This spring locks a prosthetic elbow at any angle by gripping a hardened 22 mm drum on the forearm's axle. It must hold 70 N m in one direction at a friction of 0.05 to 0.1, within 17.5 mm of drum length. One end leaves the drum as a tangent and is anchored behind a lug, whose stop face lies 13.7 mm from the tangent point; a 4.6 mm nipple is brazed on beyond it. The other end leaves 45° further round. It carries a small block with a release screw, whose axis lies 22.2 mm from that tangent point. A strip of 4 x 0.8 mm can be brazed alongside the anchored turns to share the pull. Yearly need: 500.

A coil's grip grows exponentially with its turns, so thin wire pays. Flat wire of 4 x 0.6 mm, wound on edge, gives 19.1 turns in the length allowed. At friction 0.05 they multiply the initial grip by about 160, so 0.45 N m is enough to hold 70.

The anchored end pulls with 70 / 0.013 = 5.4 kN, far too much for 2.4 mm² of wire. The first four turns are therefore wound at a pitch of 1.6 mm, which leaves room for the strip; together they carry 960 MPa. Beyond them the pull has fallen to about 1.9 kN at worst, or 775 MPa. There the turns lie close, at 0.62 mm.

Both ends run straight: 18.35 mm through lug and nipple, and 19.15 mm into the release block. The wire is 420 stainless, wound soft, hardened after brazing, and its bore is ground to suit the drum. For a grip of 0.45 N m the free bore is 2 x 450 x 13² / (200,000 x 3.2) = 0.24 mm under the drum, so 21.76 mm; ground to the drum's own 22 mm, it would have no grip, and hold nothing. Opening onto the drum unwinds the coil by 19.1 x 360° x 0.12 / 12.88 = 64°, so it is wound to 19 turns and 45 + 64 = 109°; wound to 45°, it would carry the release block 64° out of place. The program draws it free, with pitches 1% under those given above, which it takes up on the drum. The strip's designer is asked to wind the strip to the same 21.76 mm: at 22 mm it would stand 0.12 mm off the drum, and leave the wire to bear there alone.

CAD program (CadQuery, mm):

```python
"""Lock spring, drawn free, before the drum opens it. Its axis is y."""

from math import cos, radians, sin
import cadquery as cq

DRUM_D = 22
LOCK_BORE = 21.76  # free: the drum opens it by 0.24 mm, for a grip of 0.45 N m
LOCK_WIRE = (4, 0.6)
LOCK_PITCH = 0.62
LOCK_TURNS = 19
LOCK_START_Y = -18
LEG_START = 75
LEG_LUG = (10.7, 13.7)
LEG_PLAY = 0.05
LOCK_NIPPLE, BRAZE_GAP = (7, 4.6), 0.05
LOCK_DOUBLER, LOCK_DOUBLED_PITCH, LOCK_DOUBLED_TURNS = (LOCK_WIRE[0], 0.8), 1.6, 4
TAPPET_SHIFT = 0.6
LEG_BLOCK_NOSE = 3
CAM_DISTANCE = 22.8
CAM_ANGLE = 210

LOCK_R = (DRUM_D + LOCK_WIRE[0]) / 2  # on the drum, as are the sweeps and pitches below
LEG_ANGLE = CAM_ANGLE - 90  # the lock spring's free leg leaves the drum here
LOCK_SWEEP = 360 * LOCK_TURNS + LEG_ANGLE - LEG_START
LOCK_STRETCHES = [(360 * LOCK_DOUBLED_TURNS, LOCK_DOUBLED_PITCH), (LOCK_SWEEP - 360 * LOCK_DOUBLED_TURNS, LOCK_PITCH)]  # sweep and pitch, toward +y
LOCK_ANCHORED = (LOCK_WIRE[0], LOCK_WIRE[1] + BRAZE_GAP + LOCK_DOUBLER[1])  # the section of the anchored leg, with its doubler
LOCK_WIRE_Y = LOCK_START_Y + (LOCK_ANCHORED[1] - LOCK_WIRE[1]) / 2


def at(y, angle):
    """A place on the spring's axis: local z is +y, and local x points to that angle of the side view."""
    direction = (cos(radians(angle)), 0, sin(radians(angle)))
    return cq.Plane(origin=(0, y, 0), xDir=direction, normal=(0, 1, 0)).location


def wire_section(radius):
    """Flat wire, wound on edge: its section faces along the coil."""
    return cq.Workplane("XZ", origin=(radius, 0, 0)).rect(*LOCK_WIRE)


def lock_legs():
    """The anchored leg, and the free one, which ends in the slit of its block."""
    return LEG_LUG[1] + LEG_PLAY + LOCK_NIPPLE[1], CAM_DISTANCE - TAPPET_SHIFT - LEG_BLOCK_NOSE - BRAZE_GAP


def lock_spring():
    """Free: on the smaller radius each stretch keeps its length of wire and its rise, and so turns further."""
    radius = (LOCK_BORE + LOCK_WIRE[0]) / 2
    opening = LOCK_R / radius
    anchored_leg, free_leg = lock_legs()
    y, angle = LOCK_WIRE_Y, LEG_START

    lengths = [wire_section(radius).extrude(-anchored_leg).val().moved(at(y, angle))]
    for sweep, pitch in LOCK_STRETCHES:
        count = round(sweep * opening / 180)
        step = sweep * opening / count
        rise = pitch / opening * step / 360
        helix = cq.Wire.makeHelix(pitch / opening, rise, radius, lefthand=True)
        half_turn = wire_section(radius).sweep(helix, isFrenet=True).val()
        for _ in range(count):
            lengths.append(half_turn.moved(at(y, angle)))
            y, angle = y + rise, angle + step
    lengths.append(wire_section(radius).extrude(free_leg).val().moved(at(y, angle)))

    return cq.Workplane().newObject(lengths).combine()


result = lock_spring()
```
